- Eight 6 mm motor cables rise behind the stern cap of an underwater vehicle, between two thrusters' water streams. This part keeps them in line.
- Datum: y = 0 on the cap's face, aft positive; x = 0 and z = 0 on the hull's axis.
- Cables, upright, on each side: x 31 and 39.4 at y 58; x 39.4 and 49.9 at y 51. They must come out toward the stern while this part stays on.
- Hold them near z −54. Above this part each bends forward into a plug on the cap.
- Cap: two M4 threads at x ±36, z −63.5.
- Keep clear of a connector at x 0 that reaches down to z −59, an anode up to z −67.5 within x ±20, cable glands of 22 mm at x ±21, z −43, their 10.5 mm cables, which run aft and from y 51 to y 83 bend down and outboard behind the motor cables, and nuts with 12 mm washers at x ±54.4, z −54.4, which a spanner reaches from the side and which run off aft over rods that end at y 21.
- Sea water; 50 a year.

The load is only the cables' own spring and the water's push, but the shape bends round many neighbours. At fifty a year sintered PA12 makes it in one piece without a tool.

Two forks, 6 mm thick, reach 65 mm aft. Each has three slots of 6.2 mm, open to the stern. The middle slot takes two cables, one behind the other, so the forward one comes out last. A cable's own spring pushes it out of an open slot: it leaves its plug aft and is bent down, and behind the rear cables there are only 4 mm of slot. So the four fingers of each fork have a slit right across, from y 61.5 to 63 and 3 mm high, for a 2.5 mm cable tie that passes behind the cables and back round the tips. Its head goes outboard, since the 10.5 mm cables leave no room for it behind the inner tips. In the outer slot this tie alone would let the cable slide from y 51 to y 58.5, so a second one crosses close behind that cable, above and below the fork: through an upright hole in the finger inboard of it, 1.5 mm wide and from y 54.5 to 57.5, and round the outermost finger, in a notch as long and 1 mm deep. The ties are cut when a cable must come out.

Each fork starts as a 12 mm arm at its screw and widens only from y 26 on, past the nuts. A 6 mm strap joins the two feet. It passes between connector and anode with about 1 mm to each, and stops the forks from turning on their single screws.

The part in build123d (millimetres):

```python
"""Cable comb. Two forks on a strap; the thrusters' cables are laid into them from astern. y = 0 on the stern cap, z = 0 on the hull's axis."""

import math
from build123d import *

MOTOR_LEAD_D = 6
HULL_Y = 210
CAP_T = 12
OUTER_PORT_R, OUTER_PORT_TOP, OUTER_PORT_STEP = 50, 67, 35  # the thrusters' short plugs stand 15 mm apart in an outer ring
COMB_SCREW, COMB_Z, COMB_T, COMB_FOOT, COMB_STRAP = (36, -63.5), -57, 6, 5, 6  # holds the cables between the stern thrusters' jets
COMB_TIE, COMB_TIE_GAP, COMB_NOTCH = (1.5, 3), 0.5, 1  # way for a 2.5 mm cable tie, its distance behind a cable, and its depth in the outermost finger
sin = lambda a: math.sin(math.radians(a))
cos = lambda a: math.cos(math.radians(a))
CLEAR = {2: 2.4, 2.5: 2.8, 3: 3.4, 4: 4.5, 5: 5.5, 6: 6.6}


def polar(r, angle, centre=(0, 0)):
    return centre[0] + r * cos(angle), centre[1] + r * sin(angle)


def outline(points):
    """A face through corners (x, y); a third number rounds a corner, or chamfers it if negative."""
    with BuildSketch(mode=Mode.PRIVATE) as s:
        plain = [p[:2] for p in points]
        area = sum(a[0] * b[1] - a[1] * b[0] for a, b in zip(plain, plain[1:] + plain[:1]))
        Polygon(*(plain if area > 0 else plain[::-1]), align=None)
        for x, y, size in (p for p in points if len(p) == 3):
            (fillet if size > 0 else chamfer)(s.vertices().sort_by_distance((x, y, 0))[0], abs(size))
    return s.sketch


MOTOR_PORTS = {name: polar(OUTER_PORT_R, OUTER_PORT_TOP - k * OUTER_PORT_STEP) for k, name in enumerate(("bow vectored", "bow vertical", "stern vertical", "stern vectored"))}
TURNS = {"bow vectored": 280, "bow vertical": 280, "stern vertical": 273, "stern vectored": 273, "pod": 292, "sonar": 295, "battery": 305}
COMB_X = {"bow vectored": 31, "bow vertical": MOTOR_PORTS["stern vectored"][0]} | {name: MOTOR_PORTS[name][0] for name in ("stern vertical", "stern vectored")}

(x, z), face, top = COMB_SCREW, HULL_Y + CAP_T, COMB_Z + COMB_T
inner, outer, tips = min(COMB_X.values()) - 6, max(COMB_X.values()) + 6, max(TURNS[name] for name in COMB_X) + 7 - face
tie_t, tie_w = COMB_TIE
behind = lambda name: TURNS[name] - face + MOTOR_LEAD_D / 2 + COMB_TIE_GAP
with BuildPart() as p:
    with BuildSketch(Plane.XY.offset(COMB_Z)):
        add(outline([(x - 6, 0), (x + 6, 0), (x + 6, 26, 8), (outer, 40, 8), (outer, tips, 2), (inner, tips, 2), (inner, 40, 8), (x - 6, 34, 8)]))
        with Locations([(at, TURNS[name] - face + 15) for name, at in COMB_X.items()]):
            SlotCenterToCenter(30, MOTOR_LEAD_D + 0.2, rotation=90, mode=Mode.SUBTRACT)
    extrude(amount=COMB_T)
    # ways for the ties that shut the slots: a slit across the four fingers, then a hole and a notch behind the outermost cable
    with Locations((inner - 1, behind("bow vectored"), COMB_Z + COMB_T / 2)):
        Box(outer - inner + 2, tie_t, tie_w, align=(Align.MIN, Align.MIN, Align.CENTER), mode=Mode.SUBTRACT)
    with Locations(((COMB_X["stern vectored"] + COMB_X["stern vertical"]) / 2, behind("stern vertical"), COMB_Z)):
        Box(tie_t, tie_w, COMB_T, align=(Align.CENTER, Align.MIN, Align.MIN), mode=Mode.SUBTRACT)
    with Locations((outer - COMB_NOTCH, behind("stern vertical"), COMB_Z)):
        Box(2 * COMB_NOTCH, tie_w, COMB_T, align=(Align.MIN, Align.MIN, Align.MIN), mode=Mode.SUBTRACT)
    with BuildSketch(Plane.XZ):
        add(outline([(0, z - COMB_STRAP / 2), (x - 6, z - COMB_STRAP / 2, 2), (x - 6, z - 7, 2), (x + 6, z - 7, 3), (x + 6, top), (x - 6, top), (x - 6, z + COMB_STRAP / 2, 2), (0, z + COMB_STRAP / 2)]))
        with Locations(COMB_SCREW):
            Circle(CLEAR[4] / 2, mode=Mode.SUBTRACT)
    extrude(amount=-COMB_FOOT)
    mirror(about=Plane.YZ)

result = p.part
```
